Twenty thousand servo motors a year each need one shaft to carry the rotor, brake hub and output, at up to 3000 rpm, with 686 N across its tip, 343 N along it, 23.3 N m of motor torque and 25.5 N m from the brake. Measured from the mounting face, it offers a 24 h6 end from +58 to +18 with an 8 × 7 × 25 key and M5 thread, then carries a 30 mm bore bearing from +1 to −15 held by a 1.5 mm circlip, a 35 mm bore rotor core with end rings from −20.5 to −78.5 on a 10 × 8 × 50 key, a 25 mm bore hub from −84.1 to −100.1 on a 6 × 6 × 14 key, and a 20 mm bore bearing from −134.5 to −146.5. A 17 mm lip seal runs at −150.5, and a coupler, 12 mm across with a tongue 3 wide and 2.5 high, has its face at −156 and needs 0.6 mm of end float.

Everything pressed on behind the front bearing must slide on from the rear, so the diameters fall from a 39 mm collar backward: 35, 31, 25, 24.6, 20, 17 and 12 mm. The collar stops the front bearing on one side and the rotor's end ring on the other.

C45 bar is turned, then the fits and the seal's track are ground between 60° centres. On a plain M5 hole a centre would bear on the edge of the thread, and in a 90° cone only on its own point, so the shaft could not run true. The M5 hole therefore has a 60° countersink 8.1 mm across, which leaves 9.3 mm of its 12 mm of thread, and the rear end has a 60° centre hole 5.3 mm across with a 2.5 mm pilot. The coupler's slot cuts into that centre hole, so the slot and keyways are milled and deburred after grinding. Grinding reliefs 0.2 mm deep let the parts seat against their shoulders. The relief at the 24 mm seat is the weakest section in bending: 686 N × 40 mm over a 23.6 mm diameter gives 21 MPa, which is low for this steel.

The rotor and hub seats are 0.035 mm over size for a press fit, and keys back them up. The output keyway is 0.03 mm narrower than its key, to grip it, and runs out at the tip.

The shaft ends at −155.4, which leaves the coupler its 0.6 mm. Its slot is milled in the same set-up as the keyways, so it stands square to the poles.

The model, in CadQuery:

```python
"""Shaft."""

from math import hypot, radians, tan
import cadquery as cq

PITCH = {2.5: 0.45, 3: 0.5, 4: 0.7, 5: 0.8, 6: 1.0}
DRILL_ANGLE = 140
LEAD_IN = 0.5
TIP_Z = 58
FRAME_FRONT = -18
FRAME_REAR = -81
LIP_SEAL, LIP_SEAL_Z = (17, 35, 5), -153.5
FRONT_BEARING, FRONT_BEARING_Z = (30, 62, 16), -15                  # 6206
REAR_BEARING = (20, 42, 12)
REAR_BEARING_Z = -146.5
CLIP_GROOVE_D = 28.6
CLIP_GROOVE_W = 1.6
STACK_L = 52
STACK_FRONT = (FRAME_FRONT + FRAME_REAR + STACK_L) / 2
STACK_REAR = STACK_FRONT - STACK_L
CORE_BORE = 35
BALANCE_T = 3
PRESS = 0.035
BRAKE_SEAT = -134
BRAKE_H = 26
AIR_GAP = 0.1
ARMATURE_T = 5.8
POLE_Z = BRAKE_SEAT + BRAKE_H
LINING_Z = POLE_Z + AIR_GAP + ARMATURE_T
BRAKE_HUB_Z, BRAKE_HUB_L, BRAKE_HUB_BORE = LINING_Z + 2, 16, 25      # it ends 2 short of the armature
COUPLER_D, COUPLER_T, COUPLER_Z, COUPLER_FLOAT, TONGUE_W, TONGUE_H = 12, 2, -157, 0.6, 3, 2.5
SHAFT_END = COUPLER_Z + COUPLER_T / 2 + COUPLER_FLOAT
SHAFT_D, SHAFT_SEAT_L, NECK_D, END_DEPTH = 24, 40, 28, 12
# Centres for grinding, the pilot as (diameter, depth from the end); keyways and slot are milled afterwards
CENTRE_ANGLE, TIP_CENTRE_D, REAR_CENTRE_D, CENTRE_PILOT = 60, 8.1, 5.3, (2.5, 5)
COLLAR_D, COLLAR_Z, RELIEF_W, RELIEF_DEPTH = 39, STACK_FRONT + BALANCE_T, 1.5, 0.2
OUTPUT_KEY, KEY_GRIP = (8, 7, 25, 4, TIP_Z - 12.5), 0.03            # its keyway is P9: 7.97 wide
ROTOR_KEY = (10, 8, 50, 5, STACK_FRONT - STACK_L / 2)
BRAKE_KEY = (6, 6, 14, 3.5, BRAKE_HUB_Z + BRAKE_HUB_L / 2)
SHAFT_STEPS = [(SHAFT_D, TIP_Z - SHAFT_SEAT_L, True), (NECK_D, 5, False),
               (FRONT_BEARING[0] + 0.01, FRONT_BEARING_Z, True), (COLLAR_D, COLLAR_Z, False),
               (CORE_BORE + PRESS, STACK_REAR - BALANCE_T - 1, True), (31, BRAKE_HUB_Z + BRAKE_HUB_L, False),
               (BRAKE_HUB_BORE + PRESS, BRAKE_HUB_Z - 1, True), (24.6, REAR_BEARING_Z + REAR_BEARING[2], False),
               (REAR_BEARING[0] + 0.01, REAR_BEARING_Z - 1, True), (LIP_SEAL[0], LIP_SEAL_Z + 1, True), (COUPLER_D, SHAFT_END, False)]
FRONT_SHOULDER = FRONT_BEARING_Z + FRONT_BEARING[2]
AXIS = (0, 0, 0), (0, 1, 0)


def slope(angle, length):
    return tan(radians(angle)) * abs(length)


def section(points):
    """Half a section through the axis, for a revolve."""
    return cq.Workplane("XZ").polyline(points).close()


def band(r0, r1, z0, z1):
    return section([(r0, z0), (r1, z0), (r1, z1), (r0, z1)])


def level(y):
    """A plane at that height above the axis, facing +y, the side of the keyways; its coordinates are (z, x)."""
    return cq.Plane(origin=(0, y, 0), xDir=(0, 0, 1), normal=(0, 1, 0))


def drill_depth(thread, depth):
    """Full-diameter depth of the core hole under a thread."""
    return depth + 2 * PITCH[thread]


def tapped(thread, depth, face=0):
    """A blind tapped hole with its core hole and drill point."""
    core, deep = (thread - PITCH[thread]) / 2, drill_depth(thread, depth)
    points = [(0, -1), (thread / 2, -1), (thread / 2, depth), (core, depth), (core, deep), (0, deep + slope(90 - DRILL_ANGLE / 2, core))]
    return section([(r, face - z) for r, z in points]).revolve(360, *AXIS)


def shaft_outline():
    """From the tip back: every step has a lead-in."""
    points = [(SHAFT_D / 2 - 1, TIP_Z), (SHAFT_D / 2, TIP_Z - 1)]
    for (d, z, _), (following, _, _) in zip(SHAFT_STEPS, SHAFT_STEPS[1:]):
        r, rise = d / 2, (following - d) / 2
        edge = min(LEAD_IN, abs(rise) if abs(rise) < 0.3 else 0.3)
        points += [(r, z), (r + rise - edge, z), (r + rise, z - edge)] if rise > 0 else [(r, z + edge), (r - edge, z), (r + rise, z)]
    points = [p for k, p in enumerate(points) if k == 0 or hypot(p[0] - points[k - 1][0], p[1] - points[k - 1][1]) > 1e-6]
    return [*points, (COUPLER_D / 2, SHAFT_END + 0.3), (COUPLER_D / 2 - 0.3, SHAFT_END)]


def shaft_reliefs():
    """Grinding reliefs, as (floor radius, z of the rear flank): one where each ground seat meets a larger step."""
    reliefs = []
    for (d, z, ground), (following, _, next_ground) in zip(SHAFT_STEPS, SHAFT_STEPS[1:]):
        if ground and following > d:
            reliefs.append((d / 2 - RELIEF_DEPTH, z))
        if next_ground and d > following:
            reliefs.append((following / 2 - RELIEF_DEPTH, z - RELIEF_W))
    return reliefs


def shaft_radius(z):
    return next(d / 2 for d, end, _ in SHAFT_STEPS if z > end)


def key_floor(key):
    return shaft_radius(key[4]) - key[3]


def centre_depth(narrowing):
    """How deep a centre's cone goes while its radius narrows by that much."""
    return slope(90 - CENTRE_ANGLE / 2, narrowing)


def rear_centre():
    """The centre hole in the rear end, from its mouth to the point of its pilot."""
    r, deep = CENTRE_PILOT[0] / 2, SHAFT_END + CENTRE_PILOT[1]
    return [(REAR_CENTRE_D / 2, SHAFT_END), (r, SHAFT_END + centre_depth(REAR_CENTRE_D / 2 - r)), (r, deep), (0, deep + slope(90 - DRILL_ANGLE / 2, r))]


KEYWAYS = [(OUTPUT_KEY, OUTPUT_KEY[0], KEY_GRIP), (ROTOR_KEY, 0, 0), (BRAKE_KEY, 0, 0)]

shaft = section([(0, TIP_Z - centre_depth(TIP_CENTRE_D / 2)), (TIP_CENTRE_D / 2, TIP_Z), *shaft_outline(), *rear_centre()]).revolve(360, *AXIS)
for r, z in shaft_reliefs():
    shaft = shaft.cut(band(r, r + 1, z, z + RELIEF_W).revolve(360, *AXIS))
shaft = shaft.cut(band(CLIP_GROOVE_D / 2, FRONT_BEARING[0], FRONT_SHOULDER, FRONT_SHOULDER + CLIP_GROOVE_W).revolve(360, *AXIS))
for key, more, tight in KEYWAYS:
    width, _, length, depth, z = key
    shaft = shaft.cut(
        cq.Workplane(level(key_floor(key)))
        .center(z + more / 4, 0)
        .slot2D(length + 1.5 * more, width - tight)
        .extrude(depth + 1)
    )
shaft = shaft.cut(tapped(5, END_DEPTH, TIP_Z))
# the coupler's slot, cut in the keyways' set-up: square to the poles
shaft = shaft.cut(cq.Workplane("XY", origin=(0, 0, SHAFT_END)).box(COUPLER_D + 1, TONGUE_W, 2 * TONGUE_H))

result = shaft
```
